When a crew lifts a carton into the drone's bay from below, something must steer its front end so that the lifting eye meets the release pin. In flight the same part stops the carton from sliding forward.

Take the release's centre as y = 0, aft positive, and the roof's underside as z = 0.

- The bay's front frame has its face at y = -222.
- The carton's front end hangs at y = -106, from z = -10 down to z = -160.
- The roof and frame lean 6° to the ground. The carton drops plumb, so it moves forward as it falls, by 6° from the roof's normal, and must not catch.

The carton may weigh 13.6 kg, and a hard landing pushes it forward with half its weight: 67 N. Expect wet cartons and careless loading. One per aircraft, 40 a year.

The guide is a flat bracket in the corner between roof and frame, on the centreline. Laser-cut birch plywood 6 mm thick is ample for 67 N, and bonds to the two plywood faces along its top and front edges. The edge at the frame is 50 mm deep. Wet cartons would soak bare cut edges until the plies swell and part, so two coats of thin epoxy are brushed over the guide once it is bonded in.

The working edge stands at y = -107, 1 mm off the carton, which is close enough to bring the eye to the pin. Below the carton's top that edge leans forward by 6°, 4.3 mm by z = -50. It is therefore plumb, and the carton falls along it instead of into it. A square edge would foul the carton as it dropped.

From z = -50 to z = -80 the edge flares 12 mm beyond plumb, so a carton offered up off-centre is led in. The underside then slopes back up to the frame, which leaves out wood that carries nothing.

The model, in build123d:

```python
"""Front cargo guide, drawn from the fuselage's chine plane, which leans with the roof: the release's centre is at y = -24 and the roof's underside at z = -26."""

import math
from build123d import *

BOND = 0.1  # glue line
PLY = 4
CHINE_TILT = 6
BAY_FRONT = -246
ROOF_Z = -22
RELEASE_Y = -24
BEAM = (70, 9)
PARCEL, PARCEL_LIFT = (160, 212, 150), 1  # lifted against the beam, its eye is in line with the pin
PARCEL_Z = ROOF_Z - PLY - BEAM[1] - PARCEL_LIFT - PARCEL[2]
GUIDE = 6  # birch plywood, sealed with two coats of thin epoxy once it is bonded in
GUIDE_PLAY = 1
GUIDE_EDGE = [(0, PARCEL_Z + PARCEL[2] + PARCEL_LIFT), (0, -76), (12, -106)]  # off the carton's end, before play and lean are added, and z: a straight jaw and its flare
frame = BAY_FRONT
way = -1
lean = CHINE_TILT

jaw = [(off + (GUIDE_EDGE[0][1] - z) * math.tan(math.radians(lean)), z) for off, z in GUIDE_EDGE[not lean:]]
edge = [(RELEASE_Y + way * (PARCEL[1] / 2 + GUIDE_PLAY + off), z) for off, z in [(0, ROOF_Z - PLY), *jaw]]
corners = [*edge, (frame - way * BOND, GUIDE_EDGE[1][1]), (frame - way * BOND, ROOF_Z - PLY)]
with BuildPart() as guide:
    with BuildSketch(Plane.YZ):
        Polygon(*corners[::way], align=None)
    extrude(amount=GUIDE / 2, both=True)

result = guide.part
```
